A digging arm's shoulder gearhead stands between two upright supports on a foot block. This one closes the far side and carries one end of the arm's shaft.

Datum: the shoulder axis, on the gearhead's face; x rearward, z up.

- Gearhead: a centring recess 38 H8, 3 mm deep, and four 6.6 mm through holes on a 94 mm circle at 45°. Their M6 screws come from the opposite side.
- Shaft: 15 mm, in a 6002 bearing (15 x 32 x 9). The gearhead alone fixes it lengthwise, so the bearing's outer ring must be free to slide.
- Foot block: flush with the gearhead's face, with M5 threads at (-29, -55), (9, -55) and (33, -48). It stands on a turntable at z = -63.
- The arm swings past 16 mm outside the face; a brake begins at x = 55.

The shoulder holds 50 N m, shared by both supports. Dusty hall. One a year.

What matters is that the bearing runs true to the gearhead. I mill a spigot, 37.97 mm across and 2.5 high, that enters the 38 mm recess, and bore the 32 mm bearing seat through it in the same set-up. The seat runs the full 12.5 mm, so the 9 mm ring can slide and never fights the gearhead over the shaft's position.

The plate is 10 mm thick 6061. With 5 mm screw heads on it, 1 mm is left to the passing arm. The four gearhead holes are tapped M6, because nuts would stand in the arm's way.

Strength is no issue: 25 N m in the plate's plane gives 25,000 / 7,220 mm³ = 3.5 MPa across the lower gearhead holes. The outline is 79.6 mm wide and reaches from the turntable to 40 mm above the axis, which covers all four gearhead holes. Three 5.5 mm holes meet the foot block.

CAD program (CadQuery, mm):

```python
"""Far cheek."""

import cadquery as cq

SHOULDER_HEIGHT = 63
MOTOR_FRAME = 80
MOTOR_PCD = 94
CHEEK_T = 10
SHOULDER_BEARING = (15, 32, 9)  # 6002
CHEEK_SPIGOT = (37.97, 2.5)
CLEAR = {2: 2.4, 3: 3.4, 4: 4.5, 5: 5.5, 6: 6.6}
LEAD_IN = 0.3

CHEEK_SCREWS = [(-29, 8), (9, 8), (33, 15)]  # from the shoulder axis, and above the turntable

# The cheek lies on z = 0 with its inner face; y points down.
plate = (
    cq.Workplane("XY")
    .center(0, (SHOULDER_HEIGHT - MOTOR_FRAME / 2) / 2)
    .rect(MOTOR_FRAME - 0.4, SHOULDER_HEIGHT + MOTOR_FRAME / 2)
    .extrude(CHEEK_T)
    .edges("|Z")
    .fillet(1)
)

# Spigot and bearing bore, with a lead-in on both rims
spigot = cq.Workplane("XY").circle(CHEEK_SPIGOT[0] / 2).extrude(-CHEEK_SPIGOT[1])
plate = (
    plate.union(spigot)
    .faces(">Z")
    .workplane(origin=(0, 0, 0))
    .hole(SHOULDER_BEARING[1])
    .faces("<Z")
    .edges()
    .chamfer(LEAD_IN)
)

# Cheek screws, and tapped holes for the gearhead bolts
plate = (
    plate.faces(">Z")
    .workplane(origin=(0, 0, 0))
    .pushPoints([(x, SHOULDER_HEIGHT - z) for x, z in CHEEK_SCREWS])
    .hole(CLEAR[5])
    .faces(">Z")
    .workplane(origin=(0, 0, 0))
    .polarArray(MOTOR_PCD / 2, 45, 360, 4)
    .hole(6)
)

result = plate
```
